Users pump a hand hoist by a steel handle, often with wet or greasy gloves. The handle needs a cover that is kind to the hand and stays put. Distances are from the turning axis.

- The handle is a channel of 2 mm sheet steel, 14 mm thick over all and open at the back. Its width tapers evenly from 27.8 mm at 194 mm to 23 mm at its end, at 279 mm. Nearer the axis it widens and is no place for the hand.
- The handle's reach, cover included, may not exceed 320 mm.
- On the front face, at 212 mm, an M4 thread is ready for a screw with a head 7 mm across and 2.8 mm high.
- Hand force up to 250 N across the handle, and some pull along it.
- Rain, oil and grease, -10 to 50 °C.
- Yearly need: 20,000.

Oil and grease rule out natural rubber, so the grip is moulded in NBR. It is a sleeve closed at the outer end, and its core leaves through the open one. The handle's taper helps the core out and the grip on.

The wall is 2.5 mm, with 3.5 mm over the handle's end. This makes the 14 mm handle 19 mm thick in the hand and rounds its edges, though over the open back the rubber spans up to 24 mm and gives under the fingers. A man's hand is about 90 mm across, and a broad one in a glove about 100. On a handle that ends at 279 mm, the collars at the grip's ends would leave only 78 mm between them, and a whole hand wouldn't fit. So the lever's designer is asked to make the handle 22 mm longer, to end at 301 mm, still 23 mm wide there. The grip is drawn for that handle: it runs from 194 to 305 mm, within the 320 mm, and leaves 100 mm between the collars. Raised collars at both ends, 1.3 mm above the wall, stop the hand from sliding off. Eight low ribs, 11.4 mm apart, and rows of shallow pockets on the broad faces give hold to wet gloves.

Rubber clamped under a screw head would creep and let go. So the hole at 212 mm is 7.2 mm wide and lets the head through to seat on the steel. The head then stands in the rubber like a peg and keeps the grip from being pulled off. But it is 2.8 mm high and the wall 2.5 mm, so 0.3 mm of bare steel would stand out under the hand. A rubber rim round the hole, 1 mm high and 1.5 mm wide, therefore leaves the head 0.7 mm below its top.

Rain that runs down the handle's open back would collect in the grip's closed end. A 5 mm drain hole through the back wall lets it out. It sits 6 mm short of the handle's end, just clear of the collar.

The model, in CadQuery, is drawn for the longer handle:

```python
"""Grip."""

from math import hypot
import cadquery as cq

LEVER_H = 14
# The handle ends at 301, 22 further out than in the brief, as asked of the lever's designer
LEVER_SIDE = [(0, 52.5, 10), (23, 27, 25), (105, 27, 150), (190, 14, 60), (301, 11.5, 10)]
GRIP_X, GRIP_END, GRIP_WALL, GRIP_SCREW, GRIP_RIB_PITCH = 194, 305, 2.5, 212, 11.4
RIM_H, RIM_W = 1, 1.5  # round the screw's hole
DRAIN_X, DRAIN_D = LEVER_SIDE[-1][0] - 6, 5


def grip_section(x, grow, r):
    """The outline that stands off the lever's handle by grow."""
    (x0, y0, _), (x1, y1, _) = LEVER_SIDE[-2:]
    width = 2 * (y0 + (y1 - y0) * (x - x0) / (x1 - x0) + grow)
    outline = cq.Sketch().rect(width, LEVER_H + 2 * grow).vertices().fillet(r)
    return outline.moved(cq.Location(cq.Vector(0, 0, x)))


def grip_block(x0, x1, grow, r):
    return (
        cq.Workplane("YZ", origin=(0, 0, LEVER_H / 2))
        .placeSketch(grip_section(x0, grow, r), grip_section(x1, grow, r))
        .loft(ruled=True)
    )


def grip_core():  # the size that the grip has on the lever, without stretch
    return grip_block(GRIP_X, LEVER_SIDE[-1][0] + 0.5, 0, 0.3)


ribs = [GRIP_X + 14 + k * GRIP_RIB_PITCH for k in range(8)]
grip = grip_block(GRIP_X, GRIP_END, GRIP_WALL, 4)
for x0, x1 in ((GRIP_X, GRIP_X + 4.5), (GRIP_END - 6.5, GRIP_END)):
    collar = grip_block(x0, x1, GRIP_WALL + 1.3, 5)
    grip = grip.union(collar.faces("<X or >X").edges().fillet(1))
for x in ribs:
    grip = grip.union(grip_block(x - 0.9, x + 0.9, GRIP_WALL + 0.6, 4.6))

# the rim keeps the hand off the screw's head
rim = (
    cq.Workplane(origin=(GRIP_SCREW, 0, LEVER_H))
    .circle(3.6 + RIM_W)
    .extrude(GRIP_WALL + RIM_H)
    .faces(">Z")
    .edges()
    .fillet(0.3)
)
grip = grip.union(rim)

rows = [(x - GRIP_RIB_PITCH / 2, 4 * k) for x in [*ribs, ribs[-1] + GRIP_RIB_PITCH] for k in range(-2, 3)]
grooves = (
    cq.Workplane()
    .pushPoints(
        [
            (x + (x < ribs[0]), y, z)
            for x, y in rows
            if hypot(x - GRIP_SCREW, y) > 5 and hypot(x - DRAIN_X, y) > 3
            for z in (-GRIP_WALL, LEVER_H + GRIP_WALL)
        ]
    )
    .box(6.5, 1.6, 1.2)
)
grip = grip.cut(grooves).cut(grip_core())

# the screw's head seats on steel and pegs the grip
screw_hole = (
    cq.Workplane(origin=(GRIP_SCREW, 0, LEVER_H + GRIP_WALL + RIM_H + 1))
    .circle(3.6)
    .extrude(-(GRIP_WALL + RIM_H + 2))
)

# lets rain out of the closed end, through the back wall
drain = cq.Workplane(origin=(DRAIN_X, 0, -GRIP_WALL - 1)).circle(DRAIN_D / 2).extrude(GRIP_WALL + 2)
result = grip.cut(screw_hole).cut(drain)
```
